A hydraulic cylinder lifts the arm of a welding positioner. Each of its two eyes is pinned between a pair of lugs, and one design of pin must serve both ends.

- The lugs are 12 mm thick and stand 26 mm apart, with reamed bores of 20 mm.
- The eye holds a spherical plain bearing with a 20 mm bore. Its inner ring is 25 mm wide, and it swivels on a maintenance-free lining.
- The cylinder pushes with up to 36.8 kN at the relief valve's setting.
- The eye swings slowly through less than 45°.
- The pin must be fitted and removed by hand, without a press, from either side. It may not wander out.
- Spatter and dust; no greasing.

With two in each machine, 80 are needed a year.

The bearing's lining turns more easily than steel in steel, so the pin can stand still in its lugs and needs neither grease nor hardening.

Bending decides the material. Each lug bears 18.4 kN; over the 25 mm ring that makes 18.4 x 12.75 = 235 Nm, or about 300 MPa in a 20 mm pin. Structural steel would be close to yield. Heat-treated 42CrMo4 bears it with a factor of about two and a half. Shear is 59 MPa.

The diameter is 19.95 mm, so the pin slides in by hand. Two circlips hold it, and with a groove at each end it goes in from either side. The grooves are 1.3 mm wide and 19 mm in diameter, and begin 25.2 mm from the middle, 0.2 mm outside the lugs. The pin is 58.4 mm long, which leaves 2.7 mm of steel outside each groove. Chamfers of 1 mm help it in.

It is turned from bar and parted off.

The part in CadQuery (millimetres):

```python
"""Rod pin. It stands still in its lugs, since the eye's lined bearing turns more easily. The barrel's pin is the same."""

import cadquery as cq

LEAD = 1  # lead-in of seats and shaft ends
CLEVIS_D = 20
CLEVIS_PLAY = 0.05
CLEVIS_T = 12
CLEVIS_GAP = 26
CLIP_GROOVE_D, CLIP_GROOVE_W, CLIP_FLOAT, CLIP_END = 19, 1.3, 0.2, 4  # DIN 471, 20 x 1.2
CLIP_AT = CLEVIS_GAP / 2 + CLEVIS_T + CLIP_FLOAT  # from a cylinder pin's middle to its circlip

groove = (
    cq.Workplane("XY", origin=(0, 0, CLIP_AT))
    .circle(CLEVIS_D)
    .circle(CLIP_GROOVE_D / 2)
    .extrude(CLIP_GROOVE_W)
)

result = (
    cq.Workplane("XY")
    .circle((CLEVIS_D - CLEVIS_PLAY) / 2)
    .extrude(CLIP_AT + CLIP_END, both=True)
    .faces("<Z or >Z")
    .edges()
    .chamfer(LEAD)
    .cut(groove)
    .cut(groove.mirror("XY"))
)
```
